A robot's tilting hand is held on one side by this hollow journal, through which a drive shaft runs. Distances are from the hand's centre outward along the tilt axis: the hand offers a 50 mm bore from 29 to 57 mm and six M5 threads on a 65 mm circle in its face at 57 mm; outside lie a lip seal for an 80 mm track (60 to 67 mm) and an 80 × 110 × 16 mm bearing (67 to 83 mm); inside lie two 20 × 42 × 12 mm bearings (from 36 and 66 mm) and a 42 mm seal between them, and a 56 mm pulley turns from 84 mm on. It carries about 1.4 kN radially from the load's weight, twice that in motion, must keep the hand's oil in, and is needed 600 times a year.

Every mating surface shares one axis, so the part is turned from hollow C45 bar and only the screw holes are drilled afterwards. C45 gives the outer seal a steel track and leaves a sound wall where space is short: under the O-ring groove of the 50 mm spigot only 2.4 mm remain over the bore.

The 80 mm journal serves both seal and bearing. An 88 mm collar at its outer end holds the bearing's inner ring. The 42 mm bore takes both shaft bearings and the seal; a 36 mm lip at the inner end stops the first bearing, and a circlip groove at 78 mm holds the second. A 30° lead-in lets this seal pass.

The outer seal needs a longer one: its lip must climb the journal's inner end at 57 mm, where a 0.5 mm chamfer would come down only to 79 mm and could cut or fold it. That end therefore has a 30° lead-in 4 mm long, down to 75.4 mm, with its edges rounded to 1 mm; it ends just past 61 mm, short of where the lip runs.

Six M5 heads sink below the face at 83 mm. The collar beyond is opened to 76 mm, which leaves 10 mm round the pulley.

The part in CadQuery (millimetres):

```python
"""Trunnion."""

import math
import cadquery as cq

CLEAR = {3: 3.4, 4: 4.5, 5: 5.5, 6: 6.6, 8: 9, 10: 11, 12: 13.5, 16: 17.5, 20: 22}  # ISO 273
BORE_CLIPS = {26: (27.2, 1.2), 32: (33.7, 1.2), 42: (44.5, 1.75), 47: (49.5, 1.75), 55: (58, 2)}  # DIN 472
CLIP_PLAY = 0.1
LEAD_IN = 0.5
SEAL_LEAD, SEAL_ANGLE = 2, 30  # the lead-in that an O-ring or a seal passes
SEAL_FLARE = SEAL_LEAD * math.tan(math.radians(SEAL_ANGLE))
SLIP = 0.04  # comes off every spigot
THIN_CORD = 2  # O-rings
BEVEL_BACK = 36
CHEEK_FLOOR = -83
SWIVEL_END = -57
TRUNNION_PILOT, TRUNNION_RING = 50, (6, 65, 5)
CHEEK_BEARING = 78

JOURNAL_LEAD, JOURNAL_ROUND = 4, 1  # the outer seal's lip climbs the journal's inner end: length of the lead-in, and radius of its edges
JOURNAL_FLARE = JOURNAL_LEAD * math.tan(math.radians(SEAL_ANGLE))

pilot = (TRUNNION_PILOT - SLIP) / 2
start, shoulder = BEVEL_BACK - 3, -SWIVEL_END
floor, end = -CHEEK_FLOOR, 1.5 - CHEEK_FLOOR
TRUNNION = [
    (18 + LEAD_IN, start), (pilot - LEAD_IN, start), (pilot, start + LEAD_IN), (pilot, shoulder),
    (40 - JOURNAL_FLARE, shoulder), (40, shoulder + JOURNAL_LEAD), (40, floor),
    (44 - LEAD_IN, floor), (44, floor + LEAD_IN), (44, end - LEAD_IN), (44 - LEAD_IN, end),
    (38 + LEAD_IN, end), (38, end - LEAD_IN), (38, floor),
    (21 + SEAL_FLARE, floor), (21, floor - SEAL_LEAD), (21, BEVEL_BACK),
    (18 + LEAD_IN, BEVEL_BACK), (18, BEVEL_BACK - LEAD_IN), (18, start + LEAD_IN),
]

trunnion = (
    cq.Workplane("XZ")
    .polyline(TRUNNION)
    .close()
    .revolve(360, (0, 0, 0), (0, 1, 0))
    .edges("%CIRCLE")
    .filter(lambda e: e.radius() > 30 and shoulder - 0.1 < e.Center().z < shoulder + JOURNAL_LEAD + 0.1)
    .fillet(JOURNAL_ROUND)
)

# Groove that squeezes the cord by a fifth
TRUNNION_GROOVE = -SWIVEL_END - 6
o_ring_groove = (
    cq.Workplane("XY", origin=(0, 0, TRUNNION_GROOVE - 0.7 * THIN_CORD))
    .circle(TRUNNION_PILOT / 2 + 1)
    .circle((TRUNNION_PILOT - 1.6 * THIN_CORD) / 2)
    .extrude(1.4 * THIN_CORD)
)

# DIN 472 groove whose near flank is the bearing's face
groove, thick = BORE_CLIPS[42]
clip_groove = cq.Workplane("XY", origin=(0, 0, CHEEK_BEARING)).circle(groove / 2).extrude(thick + CLIP_PLAY)

trunnion = trunnion.cut(o_ring_groove).cut(clip_groove)

# Counterbored screw holes, half a step off the X axis
count, circle, thread = TRUNNION_RING
seat = 20 - SWIVEL_END
screws = (
    cq.Workplane("XY", origin=(0, 0, seat - 20))
    .polarArray(circle / 2, 180 / count, 360, count)
    .circle(CLEAR[thread] / 2)
    .extrude(20)
)
heads = (
    cq.Workplane("XY", origin=(0, 0, seat))
    .polarArray(circle / 2, 180 / count, 360, count)
    .circle(9.5 / 2)
    .extrude(6)
)

result = trunnion.cut(screws).cut(heads)
```
